- Hand crank of a small music box; it also drives the drum's gear.
- Datum: the shaft's axis, above the drum's; x right, in mm.
- Gear: 45 straight teeth, module 0.3, 14.5 degrees, 0.42 thick, tip radius 6.95. Its axis crosses 7.55 below, at x = 0; one tooth a turn.
- Bearings: 2.1 bores, 3.2 long, centred at x = -12 and 10.4. The shaft enters from the right, finished.
- Thrust: a fixed face at x = -19.6 one way. The other way, a ring 1.1 long, closed to a 1.7 bore, against the left bearing's face at x = -13.6.
- Case: outer face at x = 20.8; the crank may stand out 30. The table is 21.75 below the axis.
- Knob: 6 across, 9 long, 2.2 bore, spinning freely.
- Load: 5 N sideways at the knob's middle.
- 100,000 a year; we can't roll threads.

One 2 mm wire does everything, from the thrust tip to the knob's pin. Because the shaft enters through its bearings, the worm can't be larger than the wire. It is cut into it, 0.45 mm deep, and fades out at both ends.

That leaves a 1.1 mm core, the weak point. With the knob's middle at x = 39.5, 5 N puts about 109 N·mm there, or 830 MPa on the core alone. So the wire is 42CrMo4, tempered to 30 HRC. The thread between the grooves helps; I expect first yield near 11 N, to be tested.

The wire is bent before the worm is cut, then nickel plated. Two 80 degree bends of 3 mm radius give a 10 mm throw, so the knob passes 8.7 mm above the table. The crank ends 24 mm outside the case. Two pinched ears and a 3 mm riveted head trap the knob with 0.2 mm at each end. A groove 1.7 mm across takes the thrust ring.

The model, in CadQuery:

```python
"""Crank shaft. A riveted head and two pinched ears trap the knob."""

import cadquery as cq
from math import atan, cos, degrees, pi, radians, sin, tan

MODULE, PRESSURE_ANGLE = 0.3, 14.5
ADDENDUM, DEDENDUM = 0.2, 0.25
LEAD = pi * MODULE
WIRE_D = 2  # one even wire from tip to knob; the worm is cut into it, not rolled up
WORM_TURNS, WORM_START, WORM_ROOT_W, WORM_DEPTH = 9, -4 * LEAD, 0.45, ADDENDUM + DEDENDUM
WORM_FADE = 0.5  # over one more turn at each end the groove rises out of the wire
POST_XS = (-12, 10.4)
POST_W = 3.2
END_POST_X = -20.5
END_POST_W = 1.8
CENTRE_DEPTH, SHAFT_FLOAT = 0.9, 0.1
SHAFT_TIP = END_POST_X + END_POST_W / 2 + SHAFT_FLOAT
COLLAR_BORE = 1.7
COLLAR_L = 1.1
COLLAR_X = POST_XS[0] - POST_W / 2 - SHAFT_FLOAT - COLLAR_L
THROW, CRANK_ANGLE = 10, 6
BEND_X, BEND_R, BEND_ANGLE = 24, 3, 80
LEG_L = (THROW - 2 * BEND_R * (1 - cos(radians(BEND_ANGLE)))) / sin(radians(BEND_ANGLE))
KNOB_END = 44
KNOB_L = 9
KNOB_FLOAT = 0.2
HEAD_D, HEAD_H, PINCH_W, PINCH_L, PINCH_T = 3, 0.6, 3, 1.2, 0.6
EDGE_BREAK = 0.2
JOIN_TOL = 1e-4  # lets the end faces of neighbouring worm turns meet as one


def worm_turn(rise=0):
    """One turn of the worm's groove, up and about z; its floor may rise on the way."""
    root_r, cone, reach = WIRE_D / 2 - WORM_DEPTH, atan(rise / LEAD), WORM_DEPTH + MODULE / 3
    flare = WORM_ROOT_W / 2 + reach * tan(radians(PRESSURE_ANGLE))
    slant = LEAD / cos(cone)  # pitch and height are measured along the cone's side
    cone_angle = degrees(cone) if rise else 360  # 360 stands for a plain cylinder
    helix = cq.Wire.makeHelix(slant, slant, root_r, angle=cone_angle)
    return (
        cq.Workplane("XZ", origin=(root_r, 0, 0))
        .polyline([(0, -WORM_ROOT_W / 2), (reach, -flare), (reach, flare), (0, WORM_ROOT_W / 2)])
        .close()
        .sweep(cq.Workplane(obj=helix), isFrenet=True)
    )


def crank_rod(end):
    """The bent wire with its worm, along x, its throw toward +y."""
    bend = radians(BEND_ANGLE)
    bend_step = (BEND_R * sin(bend), BEND_R * (1 - cos(bend)))
    path = (
        cq.Workplane("XY")
        .moveTo(SHAFT_TIP, 0)
        .lineTo(BEND_X, 0)
        .tangentArcPoint(bend_step)
        .line(LEG_L * cos(bend), LEG_L * sin(bend))
        .tangentArcPoint(bend_step)
        .lineTo(end, THROW)
        .wire()
    )
    rod = (
        cq.Workplane("YZ", origin=(SHAFT_TIP, 0, 0))
        .circle(WIRE_D / 2)
        .sweep(path)
        .edges("<X")
        .chamfer(EDGE_BREAK)
    )
    collar_seat = (
        cq.Workplane("YZ", origin=(COLLAR_X, 0, 0))
        .circle(WIRE_D)
        .circle(COLLAR_BORE / 2)
        .extrude(COLLAR_L)
    )
    rod = rod.cut(collar_seat)

    fade, full = worm_turn(WORM_FADE), worm_turn()
    fade_in = fade.rotate((0, 0, 0), (1, 0, 0), 180)
    for turn, groove in [(0, fade_in), *enumerate([full] * WORM_TURNS), (WORM_TURNS, fade)]:
        place = cq.Location(
            (WORM_START + turn * LEAD, 0, 0), (1, 0, 0), 90 + CRANK_ANGLE
        ) * cq.Location((0, 0, 0), (0, 1, 0), 90)
        rod = rod.cut(cq.Workplane(obj=groove.val().moved(place)), tol=JOIN_TOL)

    # 60 degree centre hole, which also keeps grease
    centre = cq.Solid.makeCone(
        CENTRE_DEPTH * tan(radians(30)), 0, CENTRE_DEPTH,
        cq.Vector(SHAFT_TIP, 0, 0), cq.Vector(1, 0, 0),
    )
    return rod.cut(cq.Workplane(obj=centre))


head = (
    cq.Workplane("YZ", origin=(KNOB_END + KNOB_FLOAT, THROW, 0))
    .circle(HEAD_D / 2)
    .extrude(HEAD_H)
    .edges(">X")
    .fillet(HEAD_H / 2)
)
pinch = cq.Workplane(
    "XY", origin=(KNOB_END - KNOB_L - KNOB_FLOAT - PINCH_L / 2, THROW, 0)
).box(PINCH_L, PINCH_W, PINCH_T)

result = crank_rod(KNOB_END + KNOB_FLOAT).union(head).union(pinch)
```
